This foot carries a robot arm's turning column on two angular contact bearings, 75 × 95 × 10 mm, whose lower faces lie 22 and 50 mm above the mounting plate; the column's floor turns 104 mm up, and the arm tilts it with up to 100 N m when all its brakes grip. The plate has four M10 threads on a 129 mm square and two 6 mm dowels 138 mm apart, and a disc of 124 mm, reaching 8 mm up, closes the bearings from below with six M5 screws on a 110 mm circle. Round the bearings an 11 mm cable sleeve rolls at 63 mm radius between heights of 22 and 100 mm, partly on a 3 mm deck at 77 mm, fed by two 20 mm sockets and an M10 × 1 air fitting at the rear; a rotation stop pushes with 1.4 kN on two 16 × 32 mm springs, 20 mm apart at 61 mm radius. Indoors, 300 a year.

The shape is a drum inside a drum, with a cable lane between. Sand casting in A356 forms that lane with one core, and 300 a year don't call for a metal die.

The outside tapers by 1°. The wall is 7 mm thick at the lane's floor and 4.2 mm at the top. The inner boss leaves a lane 15.6 mm wide at the floor for the 11 mm sleeve.

The 95 mm bearing bore is cut from below in one pass, so both bearings line up. A 90 mm lip above them takes the upward thrust. The stop's springs sit in a solid block that joins boss and wall.

The rear half stays square up to 86 mm, which gives a flat wall for sockets and air fitting, 7 mm thick where they sit. Its bolt lugs are therefore high; the front ones end at 48 mm. One dowel has a round hole and the other a 6 × 8 mm slot, so an error in their spacing can't jam the base.

The part in CadQuery (millimetres):

```python
"""Base."""

import math
import cadquery as cq

THREAD = {2.5: 0.45, 3: 0.5, 4: 0.7, 5: 0.8, 6: 1, 8: 1.25, 10: 1.5}
CLEAR = {2.5: 2.9, 3: 3.4, 4: 4.5, 5: 5.5, 6: 6.6, 8: 9, 10: 11}
CAP_HEAD = {2.5: 4.5, 3: 5.5, 4: 7, 5: 8.5, 8: 13, 10: 16}
LEAD = 0.4
DRAFT, CAST_FILLET, CORE_FILLET = 1, 3, 2.2
BASE_R, BASE_H, BASE_IN_R, BASE_FLOOR = 78, 102, 72, 22
WITNESS = (1.6, 4)  # width and height of the mark at the front of the rim, which shows the turning column's zero
HIGH_LUG, LOW_LUG, LUG_Y, LUG_R, BASE_BOLT = 86, 48, 40, 6, 64.5
BASE_BOLTS = [(x, y, HIGH_LUG if x < 0 else LOW_LUG) for x in (-BASE_BOLT, BASE_BOLT) for y in (-BASE_BOLT, BASE_BOLT)]
BOLT_SINK = 10
BASE_DOWELS = [(0, -69), (0, 69)]
BASE_DOWEL, BASE_DOWEL_DEPTH, DOWEL_SLOT = 6, 10, 8  # the first dowel locates the base; the second only clocks it, in a slot of this length that points at the first
BASE_BACK, BAY_X, BAY_W, BAY_TOP = -76, -69, 88, 79  # socket face and the bay behind it
SOCKETS, SOCKET_D, SOCKET_SCREWS = [(-25, 41), (25, 41)], 20, 21
AIR_INLET = (-32, 69)
WAIST_BEARING = (75, 95, 10)
WAIST_BEARING_Z = (22, 50)
BOSS_R, BOSS_TOP, BOSS_LIP_D = 54, 63, 90
STOP_AT = 228
STOP_POSTS = (61, 20)
STOP_SPRING = (6.5, 16, 32)
STOP_BOSS = (44, 60)
LOOP_R = 63
TIE_PITCH = 8
BASE_TIE_AT = 136
DECK_Z = 77
LEDGES = (130, 180, 254)
LEDGE_R = 63.5
LEDGE_W = 12
ANCHOR_D, ANCHOR_T, ANCHOR_PCD = 124, 8, 110


def polar(r, angle, side=0):
    """The point at radius r and an angle, moved sideways (counterclockwise) by so much."""
    c, s = math.cos(math.radians(angle)), math.sin(math.radians(angle))
    return r * c - side * s, r * s + side * c


def circle_of(pcd, count, start=0, z=0):
    return [(*polar(pcd / 2, start + 360 * k / count), z) for k in range(count)]


def turned(points):
    return cq.Workplane("XZ").polyline(points).close().revolve(360, (0, 0), (0, 1))


def spun(part, angle):
    return part.rotate((0, 0, 0), (0, 0, 1), angle)


def flipped(tool):
    return tool.rotate((0, 0, 0), (1, 0, 0), 180)


def cut_at(body, places, tool):
    """Sinks the tool at each place of the body."""
    for place in places:
        body = body.cut(tool.translate(place))
    return body


def plain(d, depth):
    return cq.Workplane("XY").circle(d / 2).extrude(-depth)


def drilled(d, depth):
    return turned([(0, 0), (d / 2, 0), (d / 2, -depth), (0, -depth - 0.3 * d)])


def tapped(d, depth):
    """A blind thread, with its core hole three pitches deeper."""
    core, floor = round(d - THREAD[d], 2), -depth - 3 * THREAD[d]
    return turned([(0, 0), (d / 2, 0), (d / 2, -depth), (core / 2, -depth), (core / 2, floor), (0, floor - 0.3 * core)])


def counterbored(d, sink, depth):
    head = CAP_HEAD[d] + 1
    return turned([(0, 0), (head / 2, 0), (head / 2, -sink), (CLEAR[d] / 2, -sink), (CLEAR[d] / 2, -depth), (0, -depth)])


def seat(d, depth):
    """A bore with its lead-in."""
    return turned([(0, 0), (d / 2 + LEAD, 0), (d / 2, -LEAD), (d / 2, -depth), (0, -depth)])


def drafted(size, z):
    return size - z * math.tan(math.radians(DRAFT))


def base_plan(z, low):
    """The drum with its high (rear) and, if asked for, low (front) corner lugs, at height z."""
    r, f = drafted(BASE_R, z), 3.5
    c = r - drafted(LUG_R, z)
    plan = cq.Workplane("XY", origin=(0, 0, z))
    if low:
        # the fillet between the lug's inner side and the drum: its centre, its end on the drum and its middle
        x, y = math.sqrt((r + f) ** 2 - (LUG_Y - f) ** 2), LUG_Y - f
        px, py = x * r / (r + f), y * r / (r + f)
        dx, dy = -x / (r + f), 1 - y / (r + f)
        d = math.hypot(dx, dy)
        plan = (
            plan.moveTo(px, py)
            .threePointArc((x + f * dx / d, y + f * dy / d), (x, LUG_Y))
            .lineTo(r - f, LUG_Y)
            .tangentArcPoint((r, LUG_Y + f), relative=False)
            .lineTo(r, c)
            .tangentArcPoint((c, r), relative=False)
        )
    else:
        px, py = 0, r
        plan = plan.moveTo(px, py)
    plan = (
        plan.lineTo(-c, r)
        .tangentArcPoint((-r, c), relative=False)
        .lineTo(-r, -c)
        .tangentArcPoint((-c, -r), relative=False)
    )
    if low:
        plan = (
            plan.lineTo(c, -r)
            .tangentArcPoint((r, -c), relative=False)
            .lineTo(r, -LUG_Y - f)
            .tangentArcPoint((r - f, -LUG_Y), relative=False)
            .lineTo(x, -LUG_Y)
            .tangentArcPoint((px, -py), relative=False)
        )
    else:
        plan = plan.lineTo(px, -py)
    # the drum's front, as part of a circle that starts at the rear
    half = math.degrees(math.atan2(py, px))
    front = cq.Edge.makeCircle(r, cq.Vector(0, 0, z), cq.Vector(0, 0, 1), 180 - half, 180 + half)
    front = front.rotate(cq.Vector(0, 0, 0), cq.Vector(0, 0, 1), 180)
    return plan.newObject([front]).toPending().wire()


def lug_fillets(z, high):
    """Blend the tops of two lugs into the drum."""
    r, run_out = drafted(BASE_R, z), 5
    t = CAST_FILLET / math.tan(math.radians((90 + DRAFT) / 2))
    top = z + t * math.cos(math.radians(DRAFT))
    ring = (
        cq.Workplane("XZ")
        .moveTo(r - 5, z - 1)
        .lineTo(r + 5, z - 1)
        .lineTo(r + 5, z)
        .lineTo(r + t, z)
        .tangentArcPoint((drafted(BASE_R, top), top), relative=False)
        .lineTo(drafted(BASE_R, z + 5), z + 5)
        .lineTo(r - 5, z + 5)
        .close()
        .revolve(90 - 2 * run_out, (0, 0), (0, 1))
    )
    blend = spun(ring, run_out + 90 * high).intersect(base_plan(z - 1, not high).extrude(6, taper=DRAFT))
    return blend.mirror("XZ", union=True)


def base_outside():
    drum = cq.Workplane("XY", origin=(0, 0, HIGH_LUG)).circle(drafted(BASE_R, HIGH_LUG)).extrude(BASE_H - HIGH_LUG, taper=DRAFT)
    return (
        base_plan(0, True).extrude(LOW_LUG, taper=DRAFT)
        .union(base_plan(LOW_LUG, False).extrude(HIGH_LUG - LOW_LUG, taper=DRAFT))
        .union(spun(drum, 180))  # its seam at the rear
        .union(lug_fillets(HIGH_LUG, True).add(lug_fillets(LOW_LUG, False)))
    )


SPRING_SEATS = [(*polar(STOP_POSTS[0], STOP_AT, s * STOP_POSTS[1] / 2), STOP_BOSS[1]) for s in (-1, 1)]
LEDGE_PLACES = [(*polar(LEDGE_R, angle), DECK_Z) for angle in LEDGES]
TIE_SCREW = (*polar(LOOP_R, BASE_TIE_AT, TIE_PITCH / 2), BASE_FLOOR)


def touches(edge, part):
    """Whether the middle of the edge lies on the skin of the part."""
    middle = cq.Vertex.makeVertex(*edge.positionAt(0.5).toTuple())
    return middle.distance(part.val().Shells()[0]) < 1e-3


def base_room():
    """The cored room round the bearing boss, where the harness loops, with the stop's boss, the deck's ledges and the sockets' bay."""
    low_r = drafted(BASE_IN_R, BASE_H - BASE_FLOOR)
    block = cq.Workplane("XY").box(BASE_IN_R, *STOP_BOSS, centered=(True, True, False)).faces(">Z").edges().fillet(CAST_FILLET)
    stop_boss = spun(block.translate((BASE_IN_R, 0, 0)), STOP_AT)
    ledge = (
        cq.Workplane("XY")
        .box(2 * LEDGE_W, LEDGE_W, LEDGE_W)
        .edges()
        .fillet(CORE_FILLET)
        .translate((LEDGE_R + LEDGE_W / 2, 0, DECK_Z - LEDGE_W / 2))
    )
    section = (
        cq.Sketch()
        .polygon([(0, BOSS_TOP), (BOSS_R, BOSS_TOP), (BOSS_R + 1, BASE_FLOOR), (low_r, BASE_FLOOR), (BASE_IN_R, BASE_H), (0, BASE_H), (0, BOSS_TOP)])
        .vertices("<Y")
        .fillet(CAST_FILLET)
    )
    core = cq.Workplane("XZ").placeSketch(section).revolve(360, (0, 0), (0, 1))
    islands = [stop_boss] + [spun(ledge, angle) for angle in LEDGES]
    room = core
    for island in islands:
        room = room.cut(island)
    # round the edges where the boss and the ledges meet the room's walls and floor
    room = room.edges().filter(lambda e: touches(e, core) and any(touches(e, i) for i in islands)).fillet(CORE_FILLET)
    bay = (
        cq.Workplane("XY", origin=(BAY_X, 0, (BASE_FLOOR + 5 + BAY_TOP) / 2))
        .box(BASE_R / 4, BAY_W, BAY_TOP - BASE_FLOOR - 5, centered=(False, True, True))
        .edges("|X")
        .fillet(6)
        .faces("<X")
        .edges()
        .fillet(2)
    )
    return room.union(bay.cut(cq.Workplane("XY").circle(low_r - 0.5).extrude(BASE_H)).cut(stop_boss))


SOCKET_WALL = BAY_X - BASE_BACK
WITNESS_R = drafted(BASE_R, BASE_H) + 0.2


def rear_holes(points, d):
    """Holes through the socket face, at (y, z)."""
    return cq.Workplane("YZ", origin=(BASE_BACK, 0, 0)).pushPoints(points).circle(d / 2).extrude(SOCKET_WALL + 1)


bearing_d, bearing_top = WAIST_BEARING[1], WAIST_BEARING_Z[1] + WAIST_BEARING[2]
body = base_outside().cut(base_room())
body = body.cut(cq.Workplane("XY").box(BASE_R, 4 * BASE_R, 4 * BASE_H).translate((BASE_BACK - BASE_R / 2, 0, 0)))
body = body.cut(flipped(plain(ANCHOR_D + 1, ANCHOR_T)))
body = cut_at(body, [(0, 0, ANCHOR_T)], flipped(seat(bearing_d, bearing_top - ANCHOR_T)))
body = body.cut(flipped(plain(BOSS_LIP_D, BOSS_TOP)))
body = cut_at(body, circle_of(ANCHOR_PCD, 6, 30, ANCHOR_T), flipped(tapped(5, 9.7)))
for x, y, z in BASE_BOLTS:
    body = cut_at(body, [(x, y, z)], counterbored(10, BOLT_SINK, z))
body = cut_at(body, [(*BASE_DOWELS[0], 0)], flipped(drilled(BASE_DOWEL, BASE_DOWEL_DEPTH)))
body = body.cut(cq.Workplane("XY").center(*BASE_DOWELS[1]).slot2D(DOWEL_SLOT, BASE_DOWEL, 90).extrude(BASE_DOWEL_DEPTH))
body = cut_at(body, SPRING_SEATS, seat(*STOP_SPRING[1:]))
body = cut_at(body, SPRING_SEATS, flipped(plain(STOP_SPRING[1] + 2, BOSS_TOP - STOP_BOSS[1])))
body = cut_at(body, LEDGE_PLACES + [TIE_SCREW], tapped(3, 7.5))
body = cut_at(body, [(WITNESS_R, 0, BASE_H)], plain(*WITNESS))
body = body.cut(rear_holes(SOCKETS, SOCKET_D + 0.5))
screws = [(y + i * SOCKET_SCREWS / 2, z + j * SOCKET_SCREWS / 2) for y, z in SOCKETS for i in (-1, 1) for j in (-1, 1)]
body = body.cut(rear_holes(screws, 3))
body = body.cut(rear_holes([AIR_INLET], 10))

result = body
```
